The welder lays cut steel against this stop to position it on a welding table. It must fix on the table's grid and also at any position along a row of bores.

The table is 15 mm thick. Its 28 mm bores are 100 mm apart in a row, and the rows are 50 mm apart. The stop's long edges should fall midway between rows, 25 mm from the bolts' axes.

Bolts drop in from above. They have a 27.95 mm shank, a 40 mm collar and a rubber ring 28.7 mm across that must pass without being cut. They grip 29.1 to 31 mm, table included. Other 15 mm accessories may be bolted onto the stop, and the bolts' balls then bear behind it.

Clamps hold the work to the table, so the stop only takes hand pushes of about 100 N. Spatter lands on it. Six go with each table, 1200 a year.

A bar 50 mm wide puts both long edges 25 mm from the bolts and carries the whole 40 mm collar. Its 15 mm thickness makes 30 mm with the table, inside the bolts' grip.

The bar is 225 mm long and has a slot and a bore. The slot is 125 mm between end centres. That is more than the 100 mm pitch, so a bore of the row always lies under it, and two bolts in it still allow 25 mm of travel. The 28 mm bore fixes the stop on the grid, and a second bolt 100 mm away falls in the slot and stops it turning. Between slot and bore 22 mm of metal is left, and 11 mm at the edges.

All openings have a 1 mm chamfer above, which leads the rubber ring in, and a 2 mm chamfer below as a seat for balls. The stop is laser cut from S355, milled for straight edges and true slots, and blackened.

The part in OpenSCAD (millimetres):

```openscad
// Large stop.

$fn = 96;

BORE = 28;
PITCH = 100;
PLATE = 15;
SINK = 1;
BALL_SEAT = 2;  // the chamfer behind each bore and slot, on which a bolt's balls bear
STEP = PITCH / 2;
MARGIN = PITCH / 4;
LARGE_STOP = 225;
CORNER = 3;

length = LARGE_STOP;
slot_length = LARGE_STOP - PITCH;
holes = [LARGE_STOP - STEP];

eps = 0.01;

module rounded_rectangle(size, r) {
    offset(r = r)
        square([size[0] - 2 * r, size[1] - 2 * r], center = true);
}

// A cylinder or cone, stretched along x from start to end.
module stretched(start, end, h, r1, r2) {
    hull()
        for (x = [start, end])
            translate([x, 0, 0])
                cylinder(h = h, r1 = r1, r2 = r2);
}

// Cutter of a slot for the bolts, or of a bore where start and end are the same:
// a lead-in for the bolts' rings, and behind it the seat for their balls.
module slot(start, end) {
    r = BORE / 2;

    translate([0, 0, -eps])
        stretched(start, end, PLATE + 2 * eps, r, r);
    translate([0, 0, PLATE - SINK])
        stretched(start, end, SINK + eps, r, r + SINK + eps);
    translate([0, 0, -eps])
        stretched(start, end, BALL_SEAT + eps, r + BALL_SEAT + eps, r);
}

difference() {
    translate([length / 2 - MARGIN, 0, 0])
        linear_extrude(height = PLATE)
            rounded_rectangle([length, STEP], CORNER);
    slot(0, slot_length);
    for (x = holes)
        slot(x, x);
}
```
